In a powered hip, a roller on the thigh runs along a curved rail and meets a stop in the wearer's lap. Fingers and clothing must be kept out from the inner side, the front and above.

Angles run forward from straight down about the hip axis. Depths run from the rail's inner face, in mm.

- Rail: 8 thick, running edge at radius 93. It offers bare metal for mounting between radii 74 and 93 from 36° to 70°, narrowing to between 83 and 93 at 90°.
- Roller: 22 diameter, centre at radius 104, stopping at 100°. Its head stands 3 inward of the rail's inner face. Its post begins 11 outward of that face.
- The stop's highest corner is 104 ahead of the axis and 43 above it.
- The thigh's top face passes at 120 from the axis.
- Cover at least the last 35° of travel. The way in must not itself trap a finger.
- The roller moves at up to 0.5 m/s.

Two a year, for indoor use.

Only 5 mm lies between the roller's outer edge, at radius 115, and the thigh's top face at 120. A 2 mm wall from 116 to 118 fits there, with 1 mm inside it and 2 mm outside.

The side cheek is also 2 mm thick and clears the roller's head by 1.5 mm. The curved wall ends 1.5 mm short of the post. A roof closes the top, 0.5 mm above the stop's highest corner.

The cheek and the curved wall run at full radius 118 from -40° to the stop, and the foot runs back with them. A shorter cheek needs a ramp at its start, to lift a finger or a fold of cloth off the track before the roller arrives. But a ramp from radius 90 at 36° to radius 118 at 62° traps a finger instead: the thigh's top face, which reaches 22 mm ahead of the roller's centre, passes under the ramp, and the gap between them closes from 30 mm to 2 mm. The thigh's top face ends at -30° when the hip is fully back at -20°, so no open edge of the long cheek crosses it.

A third M3 screw, at radius 84 and -36°, holds the rear end. The rail is solid there too, and its designer is asked for an M3 thread at that spot. The cheek has a 7 mm hole at radius 104 and 0°, too small for a finger: through it a 5 mm key turns the roller's eccentric stud until the roller meets the rail.

At its lowest the curved wall hangs 25 mm below the rail, so a seated wearer can rest on it. The brief sets no load for that, and 2 mm of PA12 isn't proven under one. The lead engineer has to set the load, and the first piece must bear it on trial before anyone sits on it.

Cheek, curved wall, roof and foot make one piece in PA12, printed from nylon powder without a tool. The foot is a solid pad, 6.5 mm deep, that ends 3 mm short of the running edge. Three M3 screws hold it, sunk 4 mm below the cheek's surface.

The part in CadQuery (millimetres):

```python
"""Medial shroud. Closes the front stop from the medial side, from the front and from above.
x runs outward, y forward and z up; y and z start at the hip axis, and the rail's inner face is at x = -23."""

from math import cos, radians, sin
import cadquery as cq

HIP_RANGE = [-20, 100]
RAIL_X, RAIL_T = -19, 8
RAIL_NECK = [(48, -50), (82.5, -9)]  # its inner edge, where it rises in front of the socket
ROLLER_DROP = 104
ROLLER_D = 22
ROLLER_W = 12
ECCENTRIC = 0.5
HORN_R, HORN_T, HIP_BUMPER = 110, 8, (11, 5)
SHROUD_R, SHROUD_T, SHROUD_PLAY = (78, 90, 118), 2, 1.5
SHROUD_START, SHROUD_KEY = -40, 7  # the angle of its rear end, and the hole for the key to the roller's stud
SHROUD_SCREW_R, SHROUD_SCREW_AT, SHROUD_SEAT = 84, (-36, 46, 64), 2.5
POST_X = (-12, 0)
CLEAR = {2.5: 2.9, 3: 3.4, 4: 4.5, 5: 5.5, 6: 6.6, 10: 11}
CAP_HEAD = {2.5: (4.5, 2), 3: (5.5, 2.5), 4: (7, 3), 5: (8.5, 4), 6: (10, 5), 10: (16, 8)}  # across, key


def swung(angle, u, v):
    """A corner, turned about the origin."""
    a = radians(angle)
    return u * cos(a) - v * sin(a), u * sin(a) + v * cos(a)


SHROUD_SCREWS = [swung(angle, 0, -SHROUD_SCREW_R) for angle in SHROUD_SCREW_AT]
HORN_BACK = ECCENTRIC + ROLLER_D / 2 + HIP_BUMPER[1] + HORN_T
SHROUD_TOP = swung(HIP_RANGE[1], HORN_BACK, -HORN_R)[1] + 0.5 + SHROUD_T

(low, foot, rim), rail = SHROUD_R, RAIL_X - RAIL_T / 2
side = POST_X[0] - ROLLER_W - 2 - SHROUD_PLAY - SHROUD_T
width = POST_X[0] - SHROUD_PLAY - side


def sketch_plane():
    """The shroud's medial face, with y and z as its axes."""
    return cq.Workplane("YZ", origin=(side, 0, 0))


def shroud_cheek():
    """Has its full radius from its rear end, which lies behind the thigh's top face at every angle of the hip, so that no open edge crosses that face."""
    inner = RAIL_NECK[1][0]
    rear = swung(SHROUD_START, 0, -rim)
    beyond = swung(SHROUD_START, 3 * rim, -rim)
    middle = side + width / 2
    return (
        sketch_plane()
        .polyline([(0, 0), rear, beyond, (beyond[0], SHROUD_TOP), (inner, SHROUD_TOP), (inner, -15), (60, -45)])
        .close()
        .extrude(width)
        .edges(cq.selectors.NearestToPointSelector((middle, *rear)))
        .fillet(3)
        .edges(cq.selectors.NearestToPointSelector((middle, inner, -15)))
        .fillet(10)
        .intersect(sketch_plane().circle(rim).circle(low).extrude(width))
    )


plate = sketch_plane().circle(rim + 10).extrude(SHROUD_T)
seat = sketch_plane().moveTo(-foot, 0).threePointArc((0, -foot), (foot, 0)).close().extrude(rail - side)
front = sketch_plane().circle(rim + 10).circle(rim - SHROUD_T).extrude(width)
roof = (
    sketch_plane()
    .moveTo(0, SHROUD_TOP - SHROUD_T)
    .rect(rim, rim - SHROUD_TOP + SHROUD_T, centered=False)
    .extrude(rail + RAIL_T - side)
)

shroud = shroud_cheek().intersect(plate.union(seat).union(front).union(roof))

# holes, drilled outward from the medial face
medial = cq.Workplane("ZY", origin=(side, 0, 0))
shroud = (
    shroud.copyWorkplane(medial)
    .pushPoints([(z, y) for y, z in SHROUD_SCREWS])
    .cboreHole(CLEAR[3], CAP_HEAD[3][0] + 1, rail - side - SHROUD_SEAT, rail - side)
)
shroud = shroud.copyWorkplane(medial).pushPoints([(-ROLLER_DROP, 0)]).hole(SHROUD_KEY, SHROUD_T)

result = shroud
```
